The hollow lower arm of a floor robot has a hand hole halfway up, through which fitters reach the cable clamp inside. We need something to close it.

Take the middle of the hole as datum. The hole is 120 mm across. Round it lies a flat machined face, 162 mm across, with four M6 threads, 12 mm deep, on a 140 mm circle at 45° to the arm's length. Nothing passes through the cover, and nothing inside touches it.

It carries no working load, but someone will lean a hand on it: allow 300 N over a 40 mm patch in the middle. The robot works among dust and weld spatter. The cover comes off for cable service. 1,500 a year.

A flat face and a flat job call for a flat disc: 160 mm across, so that it stays just inside the machined face. It is laser cut from S235 sheet with its four holes in the same cut, so it needs no tool, and painted against rust.

The sheet is 1.9 mm thick. Supported round the 120 mm hole, 300 N on a 40 mm patch gives about 95 MPa and 0.4 mm of deflection, well below the 235 MPa yield. A dished or ribbed cover would add a forming step for stiffness that nobody needs.

The holes are 6.6 mm for M6 screws on the 140 mm circle, which leaves 6.7 mm of metal to the rim. M6 x 12 button screws reach 10 mm into the threads, and their low heads leave little for a sleeve to catch on.

CAD program (build123d, mm):

```python
"""Hand hole cover."""

import math
from collections import namedtuple
from build123d import *

CLEARANCE = {3: 3.4, 4: 4.5, 5: 5.5, 6: 6.6, 8: 9, 10: 11, 12: 13.5, 16: 17.5, 20: 22, 24: 26}
ORIGIN = Location()


def polar(radius, angle):
    return radius * math.cos(math.radians(angle)), radius * math.sin(math.radians(angle))


def bolt_circle(place, diameter, count, start=0):
    return [place * Pos(*polar(diameter / 2, start + 360 * k / count)) for k in range(count)]


Opening = namedtuple("Opening", "z bore cover screws grommet")
HAND_HOLE = Opening(500, 120, 160, 4, False)
COVER_T, GROMMET_HOLE = 1.9, 100


def cover_screws(opening, place):
    return bolt_circle(place, opening.cover - 20, opening.screws, 180 / opening.screws)


def cover_blank(opening):
    with BuildSketch() as blank:
        Circle(opening.cover / 2)
        with Locations(*cover_screws(opening, ORIGIN)):
            Circle(CLEARANCE[6] / 2, mode=Mode.SUBTRACT)
        if opening.grommet:
            Circle(GROMMET_HOLE / 2, mode=Mode.SUBTRACT)
    return blank.sketch


opening = HAND_HOLE

with BuildPart() as cover:
    extrude(cover_blank(opening), COVER_T)

result = cover.part
```
